An endless track for a 120 kg robot that drives on floors, soil and stairs of 45°.

- It runs round three pneumatic tyres in line, 250 mm in diameter and 90 mm wide, end axles 552.5 mm apart. They drive it by friction, wet or dry, and tension it when inflated.
- A bought endless aramid ply, 80 mm wide, 1.5 mm thick and 1,897 mm long inside, carries the pull: up to 710 N of drive besides the tension.
- 17 steel guides, evenly spaced, keep it on the wheels. Each lies across the outer face, 22 mm wide, and is riveted through at ±31 mm from the middle to a steel strip, 14 x 2 mm, on the inner side. The tyres must not run on the strips.
- Total height outside the tyres: 20 mm.
- 120 a year.

The ply carries the pull, so the rubber has to grip, wear and protect it. I use natural rubber, compression-moulded round the ply.

The belt is 88 mm wide and 8 mm thick, with the ply under 3 mm of inner cover. Its inner face is laid out 2 mm inside the free tyres, so inflating them tensions it. Ribs across that face, with grooves 1.5 mm deep, let water out and help the tyres drive.

Outside stand 34 cleats, 14 mm high, to hook on stair edges. That is two to each guide, so the guides fall evenly into every second gap. At a pitch of 56 mm the gap is about 27 mm and takes the 22 mm guide.

Inside, pockets 15 mm wide and 2.5 mm deep sink the strips 0.5 mm below the surface, clear of the tyres. Small notches at the pockets' ends are where the mould holds the ply by its edges. The 4.2 mm rivet holes are drilled afterwards in a jig.

The model, in FreeCAD:

```python
"""Track."""

import FreeCAD as App
import Part
from FreeCAD import Vector
from math import degrees, pi

TYRE_R = 125
CHAIN_PITCH = 9.525  # ISO 606 06B
AXLE_PITCH = 29 * CHAIN_PITCH
BELT_T, BELT_W, CLEAT_H, CLEATS = 6, 88, 14, 34
TYRE_SQUEEZE, CORD_W, CORD_T, CORD_COVER = 2, 80, 1.5, 3  # the cord ply flattens the inflated tyres, which so pull it to about 600 N
RIBS, RIB_H = 6, 1.5  # to a cleat, across the belt's inner face
RIVET_Y = 31
RIVET_HOLE = 4.2
STRIP_T, STRIP_W, STRIP_SUNK = 2, 14, 0.5  # a strip backs each guide, below the belt's inner face
BELT_DEPTH = TYRE_SQUEEZE + BELT_T


def prism(points, depth):
    """A polygon, extruded by a vector."""
    return Part.Face(Part.makePolygon(points + points[:1])).extrude(depth)


def symmetric(half):
    """The corners of an outline that is mirrored about its upright axis."""
    return half + [(-x, z) for x, z in reversed(half)]


def slot(r, width):
    """A solid with round ends about the two axles."""
    a, y = AXLE_PITCH, -width / 2
    edges = [
        Part.LineSegment(Vector(-a, y, r), Vector(a, y, r)).toShape(),
        Part.Arc(Vector(a, y, r), Vector(a + r, y, 0), Vector(a, y, -r)).toShape(),
        Part.LineSegment(Vector(a, y, -r), Vector(-a, y, -r)).toShape(),
        Part.Arc(Vector(-a, y, -r), Vector(-a - r, y, 0), Vector(-a, y, r)).toShape(),
    ]
    return Part.Face(Part.Wire(edges)).extrude(Vector(0, width, 0))


def centred_box(length, width, height, y, z):
    """A box with its centre at (0, y, z)."""
    return Part.makeBox(length, width, height, Vector(-length / 2, y - width / 2, z - height / 2))


def track_station(k):
    """The place k cleat pitches round the belt's outer face, with z pointing out of it."""
    r, outer = TYRE_R + BELT_T / 2, TYRE_R + BELT_T
    straight, half = 2 * AXLE_PITCH, 2 * AXLE_PITCH + pi * r
    lap, run = divmod(k * 2 * half / CLEATS + 23, half)
    turn = degrees(max(run - straight, 0) / r)
    y_axis = Vector(0, 1, 0)
    return (
        App.Placement(Vector(0, 0, 0), App.Rotation(y_axis, 180 * lap))
        * App.Placement(Vector(min(run, straight) - AXLE_PITCH, 0, 0), App.Rotation(y_axis, turn))
        * App.Placement(Vector(0, 0, outer), App.Rotation())
    )


def at_stations(shapes, stations):
    """Copies of the shapes at each of the stations."""
    return [shape.transformed(station.toMatrix()) for station in stations for shape in shapes]


GUIDE_STATIONS = [track_station(k + 0.5) for k in range(0, CLEATS, 2)]


def rivet_holes():
    holes = [Part.makeCylinder(RIVET_HOLE / 2, 3 * BELT_T, Vector(0, y, -1.5 * BELT_T)) for y in (-RIVET_Y, RIVET_Y)]
    return at_stations(holes, GUIDE_STATIONS)


def make_track_cord():
    """The endless ply; it is laid up between two sheets of raw rubber, and these are pressed and cured round it."""
    inside = TYRE_R - TYRE_SQUEEZE + CORD_COVER
    return slot(inside + CORD_T, CORD_W).cut(slot(inside, CORD_W))


def track_moulding():
    across = Vector(0, BELT_W, 0)
    side = symmetric([(15.5, -2), (9, CLEAT_H)])
    front = symmetric([(BELT_W / 2, -2), (BELT_W / 2, 1), (BELT_W / 2 - 8, CLEAT_H)])
    cleat = prism([Vector(x, -BELT_W / 2, z) for x, z in side], across).common(
        prism([Vector(-20, y, z) for y, z in front], Vector(40, 0, 0))
    )

    rib_gap = symmetric([(2.6, -BELT_DEPTH - 1), (1.2, RIB_H - BELT_DEPTH)])
    groove = prism([Vector(x, -BELT_W / 2, z) for x, z in rib_gap], across)

    track = slot(TYRE_R + BELT_T, BELT_W).cut(slot(TYRE_R - TYRE_SQUEEZE, BELT_W))
    track = track.fuse(at_stations([cleat], [track_station(k) for k in range(CLEATS)])).removeSplitter()
    groove_stations = [track_station(k / RIBS) for k in range(CLEATS * RIBS) if abs(k % (2 * RIBS) - RIBS / 2) > 1]
    track = track.cut(at_stations([groove], groove_stations))
    strip = centred_box(STRIP_W + 1, BELT_W, 2 * (STRIP_T + STRIP_SUNK), 0, -BELT_DEPTH)
    return track.cut(at_stations([strip], GUIDE_STATIONS)).removeSplitter()


def make_track():
    track = track_moulding().cut([make_track_cord()] + rivet_holes()).removeSplitter()

    # here the mould carries the ply by its selvedges
    under_ply = [
        centred_box(STRIP_W - 4, 3, 2 * CORD_COVER + CORD_T, y, -BELT_DEPTH)
        for y in (-CORD_W / 2 + 1.5, CORD_W / 2 - 1.5)
    ]
    beside_ply = [
        centred_box(STRIP_W - 4, BELT_W - CORD_W, 2 * CORD_COVER, y, -BELT_DEPTH)
        for y in (-BELT_W / 2, BELT_W / 2)
    ]
    track = track.cut(at_stations(under_ply, GUIDE_STATIONS)).removeSplitter()
    return track.cut(at_stations(beside_ply, GUIDE_STATIONS)).removeSplitter()


result = make_track()
Part.show(result)
```
